- Hangs from a thrust bearing, turns without travelling, and moves a bronze nut 16.5 mm.
- Datum: z = 0 is 0.3 mm under the ceiling of the housing, which has a 5.2 mm hole. This 0.3 mm is the screw's end play; it must stop there if pushed up.
- The bearing has a 5 mm bore and its top is at z = 6.3. A drive head rests on it, with a 5 mm bore 5.8 mm deep, and is held by a 1.5 mm spring pin across the axis at z = 9.
- The nut is threaded M6 x 0.75 over 9.3 mm. That thread spans z = -27.2 to -17.9 at the bottom of travel and -10.7 to -1.4 at the top. A 9 mm recess in the nut's top gives room for a shoulder.
- 100 N tension in running; 600 N and 0.23 N m when the motor stalls.
- Greased, in air.
- 2,000 a year.

A stall decides the strength. The weakest place is the journal at the pin's cross hole, where about 12 mm² remain: 600 / 12 = 50 MPa, plus some 13 MPa of torsion. 17-4PH stainless carries that easily, doesn't rust under thin grease, and runs well against bronze.

The journal is 4.97 mm across and 11.2 mm long, so 4.9 mm of it enters the drive head. Below it a collar, 8 mm across and 1 mm thick, meets the housing if the screw is pushed up. It fits inside the nut's recess.

The M6 x 0.75 thread runs from z = -28 to -3, with a 2 mm relief between it and the collar. That fills the nut at the bottom of travel and still engages 7.7 mm at the top. The thread is cut on a centre, because a 6 mm bar this long would bend away from the tool. Then the screw is turned round for the journal.

The model, in OpenSCAD:

```openscad
// Lead screw.

$fn = 96;

EDGE = 0.3;  // broken edges and lead-ins
LEAD_IN = 0.6;  // at the start of a thread
RELIEF = 2;  // width of the groove behind a thread
SCREW_D = 6;  // M6 x 0.75
PITCH = 0.75;
JOURNAL_D = 5;
JOURNAL_PLAY = 0.03;
END_PLAY = 0.3;
THREAD_L = 25;
SCREW_COLLAR_D = 8;
SCREW_COLLAR_H = 1;
BEARING_H = 4;
SEAT_FLOOR = 2;  // under the bearing
STUB_L = 4.9;
HEAD_PIN_D = 1.5;
HEAD_PIN_Z = 2.7;
JOURNAL_L = END_PLAY + SEAT_FLOOR + BEARING_H + STUB_L;
THREAD_TOP = -SCREW_COLLAR_H - RELIEF;
THREAD_END = THREAD_TOP - THREAD_L;
eps = 0.1;

// Diameter of the relief behind a male thread.
function root(d, pitch) = d - 1.4 * pitch;

module screw_body() {
    journal_r = (JOURNAL_D - JOURNAL_PLAY) / 2;
    collar_r = SCREW_COLLAR_D / 2;
    relief_r = root(SCREW_D, PITCH) / 2;
    thread_r = SCREW_D / 2;

    rotate_extrude()
        polygon([
            [0, THREAD_END],
            [thread_r - LEAD_IN, THREAD_END],
            [thread_r, THREAD_END + LEAD_IN],
            [thread_r, THREAD_TOP],
            [relief_r, THREAD_TOP],
            [relief_r, -SCREW_COLLAR_H],
            [collar_r, -SCREW_COLLAR_H],
            [collar_r, 0],
            [journal_r, 0],
            [journal_r, JOURNAL_L - EDGE],
            [journal_r - EDGE, JOURNAL_L],
            [0, JOURNAL_L]
        ]);
}

module screw() {
    difference() {
        screw_body();
        translate([0, 0, JOURNAL_L - STUB_L + HEAD_PIN_Z])
            rotate([0, 90, 0])
                cylinder(d = HEAD_PIN_D, h = JOURNAL_D + 2 * eps, center = true);
    }
}

screw();
```
